Link between the piston of a small gripper and its two cam-slotted jaws. Datum: midway between the drive pins, y back, z along the pins.

- Holds two 2.47 × 10.3 mm pins at x ±6.8 mm, locked against turning.
- Jaws 5.92 mm thick, centred on z = 0, work on the pins; their noses sweep to 5.0 mm behind them. At the open stop the jaw heels are 16.6 mm apart.
- Slides 10.1 mm in a pocket 18.60 ± 0.04 mm wide and 11 mm high, centred at z 0.5, which takes 245 N sideways. Its floor stops the driver 6.8 mm behind the pins, but is only 14 mm wide; beside it the pocket ends 4.8 mm behind them.
- Passes a 5.0 mm hole, countersunk to 6.6 mm at the pocket's floor, with a 4.8 × 1.5 O-ring, then enters a 4.96 mm piston bore, 3 mm deep, ending at y 24.5; held by an M3 screw.
- Opening ends in a jolt of 1.65 kN along the stem.
- Greased, five million cycles. Quantity: 1,000 a year.

Stem and fork are one piece, because a joint between them would have to carry the 1.65 kN jolt. The blank is turned from 42CrMo4, the fork is milled, and the hardened stem and the fork's sides are ground.

The fork is nominally 18.57 mm wide. Pockets differ by more than its play, so each fork is ground to the measured width of its own pocket, with 0.03 to 0.04 mm of play in all, and its sides guide it closely. The 4.93 mm stem has more play in its hole and stays free of side thrust. Its weakest section is round the M3 thread: 1,650 N / 12 mm² = 137 MPa. At the root a 1 mm radius leads into the web.

The throat lies 5.3 mm behind the pins, 0.3 mm clear of the jaw noses. That leaves a web only 1.5 mm thick, so a rib 2 mm wide and 1.5 mm high joins the legs between the noses. The web is turned to 13 mm to pass the jaw heels and to enter the 14 mm wide end of the pocket. One leg is 2.85 mm thick and takes the pins' M1.6 locking screws; the other is 1.85 mm.

CAD program (OpenSCAD, mm):

```openscad
// Driver.

$fn = 96;
eps = 0.01;

THREADS = [[1.6, 0.35, 1.25], [2.5, 0.45, 2.05], [3, 0.5, 2.5], [5, 0.8, 4.2]];  // size, pitch, tap drill
TAP_LEAD = 2.5;  // pitches that a tap goes past the full thread
TAP_RUN_OUT = 2;  // and the drill past the tap
HOLE_MOUTH = 0.2;  // countersinks at the pins' holes, a side
FINE_MOUTH = 0.1;  // and at this part's threads
COAT = 0.03;  // bores and slots that guide are cut so much wider, for the hard anodising takes 0.025 of them
POCKET_W = 18.6 + COAT;  // its side walls guide the fork and take the cams' side thrust
POCKET_H = 11;
POCKET_Z = 0.5;
POCKET_DEPTH = 20;
PIVOT_X = 11.5;
PIVOT_Y = 8;
BORE_FLOOR = 24.6;
STROKE_OPEN = 9.2;  // each way from parallel jaws
STROKE_SHUT = 0.9;
CAM_LEVER = 4.7;
CAM_BACK = 4.3;
GUIDE_PLAY = 0.03;  // the fork's ground sides; 0.018 of play a side is left in the coated pocket
GUIDE_L = 4.5;
GUIDE_LEAD = 1.3;
FORK_PLAY = 0.1;
FORK_GAP = 6.1;
FORK_EDGE = 0.7;
FORK_ROOT = 0.5;
FORK_NOSE = 2.9;
FORK_THROAT = 5.3;
RIB_W = 2;  // a rib from leg to leg, between the jaws' noses, stiffens the web over the stem
RIB_H = 1.5;
RIB_R = 1.5;
WEB_D = 13;  // the web is turned down to pass between the jaws' heels
BLANK_D = 21.6;
STEM_D = 4.93;  // the stem has twice the fork's play, so the side thrust stays off it
STEM_LEAD = 0.2;
NECK_D = 4.6;  // the grinding wheel's relief is round, for the stem's root takes the jaws' blow at the open stop
NECK_R = 1;
STEM_THREAD = 3;
STEM_THREAD_DEPTH = 4.6;
DRIVE_D = 2.5;
DRIVE_SCREW = 1.6;
DRIVE_SCREW_DEPTH = 2.1;
PIN_EDGE = 0.3;
DRIVE_PIN_L = 10.3;
DRIVE_SUNK = 0.1;
PILOT_DEPTH = 3;
TURNED_EDGE = 0.15;
SIDES = [1, -1];
DRIVE_X = PIVOT_X - CAM_LEVER;
DRIVE_Y = PIVOT_Y + CAM_BACK;
FORK_W = POCKET_W - 2 * GUIDE_PLAY;
FORK_H = POCKET_H - 2 * FORK_PLAY;
FORK_BACK = POCKET_DEPTH - DRIVE_Y - STROKE_SHUT;
FORK_TOP = POCKET_Z + FORK_H / 2;
NECK_W = NECK_R + sqrt(pow(NECK_R, 2) - pow(NECK_R - (STEM_D - NECK_D) / 2, 2));
DRIVE_SCREW_Z = (FORK_TOP + FORK_GAP / 2) / 2;
PISTON_Y = BORE_FLOOR + STROKE_OPEN;
STEM_END = PISTON_Y + PILOT_DEPTH - DRIVE_Y;

function thread(d) = [for (t = THREADS) if (t[0] == d) t][0];

// Where the tap's tip ends, for a full thread of that depth.
function tap_depth(d, depth) = depth + TAP_LEAD * thread(d)[1];

function drilled_depth(d, depth) = tap_depth(d, depth) + TAP_RUN_OUT * thread(d)[1];

// The hole under a pin's ledge, through which it is pushed out again.
function knock_out(d) = d - 2 * PIN_EDGE;

// Length of a 30 degree lead-in.
function lead(size) = size / tan(30);

// A hole down from the origin.
module hole(d, depth) {
    translate([0, 0, -depth])
        cylinder(d = d, h = depth + eps);
}

// A hole with a 90 degree countersink.
module sunk(d, depth, mouth) {
    hole(d, depth);
    translate([0, 0, -mouth])
        cylinder(r1 = d / 2, r2 = d / 2 + mouth + eps, h = mouth + eps);
}

// A blind thread, with the tap drill's hole under it.
module tapped(d, depth, mouth) {
    sunk(d, tap_depth(d, depth), mouth);
    hole(thread(d)[2], drilled_depth(d, depth));
}

module fork_section() {
    x = FORK_W / 2;
    y = FORK_H / 2;
    translate([0, POCKET_Z])
        polygon([
            [x, -y + FORK_EDGE], [x, y - FORK_EDGE],
            [x - FORK_EDGE, y], [-x + FORK_EDGE, y],
            [-x, y - FORK_EDGE], [-x, -y + FORK_EDGE],
            [-x + FORK_EDGE, -y], [x - FORK_EDGE, -y]
        ]);
}

// The fork's section over the whole length, with the turned edge at its nose.
module fork_bar() {
    hull() {
        translate([0, STEM_END + eps, 0])
            rotate([90, 0, 0])
                linear_extrude(STEM_END + eps + FORK_NOSE - TURNED_EDGE)
                    fork_section();
        translate([0, -FORK_NOSE, 0])
            rotate([90, 0, 0])
                linear_extrude(eps)
                    offset(delta = -TURNED_EDGE - eps)
                        fork_section();
    }
}

module turned() {
    neck_end = 180 - asin((NECK_W - NECK_R) / NECK_R);
    steps = 32;
    neck = [for (i = [0 : steps])
        let (a = 270 + (neck_end - 270) * i / steps)
        [NECK_D / 2 + NECK_R + NECK_R * cos(a), FORK_BACK + NECK_R + NECK_R * sin(a)]];
    rotate([-90, 0, 0])
        rotate_extrude($fn = 192)
            polygon(concat(neck, [
                [STEM_D / 2, STEM_END - lead(STEM_LEAD)],
                [STEM_D / 2 - STEM_LEAD, STEM_END],
                [0, STEM_END],
                [0, -FORK_NOSE],
                [BLANK_D / 2, -FORK_NOSE],
                [BLANK_D / 2, GUIDE_L - GUIDE_LEAD],
                [BLANK_D / 2 - GUIDE_LEAD, GUIDE_L],
                [WEB_D / 2, GUIDE_L],
                [WEB_D / 2, FORK_BACK]
            ]));
}

// The gap between the legs, down to the rib, with the turned edges at its mouth.
module fork_gap() {
    rotate([90, 0, 90])
        linear_extrude(2 * FORK_W, center = true) {
            offset(r = FORK_ROOT)
                square([2 * (FORK_THROAT - RIB_H - FORK_ROOT), FORK_GAP - 2 * FORK_ROOT], center = true);
            polygon([
                [-FORK_NOSE - eps, -FORK_GAP / 2 - TURNED_EDGE - eps],
                [-FORK_NOSE + TURNED_EDGE, -FORK_GAP / 2],
                [-FORK_NOSE + TURNED_EDGE, FORK_GAP / 2],
                [-FORK_NOSE - eps, FORK_GAP / 2 + TURNED_EDGE + eps]
            ]);
        }
}

// A pocket's upright corner, rounded at its end.
module pocket_corner() {
    rotate_extrude()
        hull() {
            square([RIB_R, FORK_THROAT - FORK_ROOT]);
            square([RIB_R - FORK_ROOT, FORK_THROAT]);
            translate([RIB_R - FORK_ROOT, FORK_THROAT - FORK_ROOT])
                circle(FORK_ROOT);
        }
}

// The room for the jaws' noses, on each side of the fork's rib.
module nose_pockets() {
    for (s = SIDES)
        translate([s * (RIB_W + FORK_W) / 2, 0, 0])
            rotate([-90, 0, 0])
                hull()
                    for (x = SIDES, y = SIDES)
                        translate([x * (FORK_W / 2 - RIB_R), y * (FORK_GAP / 2 - RIB_R), 0])
                            pocket_corner();
}

module driver() {
    difference() {
        intersection() {
            turned();
            fork_bar();
        }
        fork_gap();
        nose_pockets();
        translate([0, STEM_END, 0])
            rotate([-90, 0, 0])
                tapped(STEM_THREAD, STEM_THREAD_DEPTH, FINE_MOUTH);
        for (s = SIDES) {
            translate([s * DRIVE_X, 0, FORK_TOP]) {
                sunk(DRIVE_D, DRIVE_SUNK + DRIVE_PIN_L, HOLE_MOUTH);
                hole(knock_out(DRIVE_D), FORK_H + eps);
            }
            translate([s * DRIVE_X, -FORK_NOSE, DRIVE_SCREW_Z])
                rotate([90, 0, 0])
                    tapped(DRIVE_SCREW, DRIVE_SCREW_DEPTH, FINE_MOUTH);
        }
    }
}

driver();
```
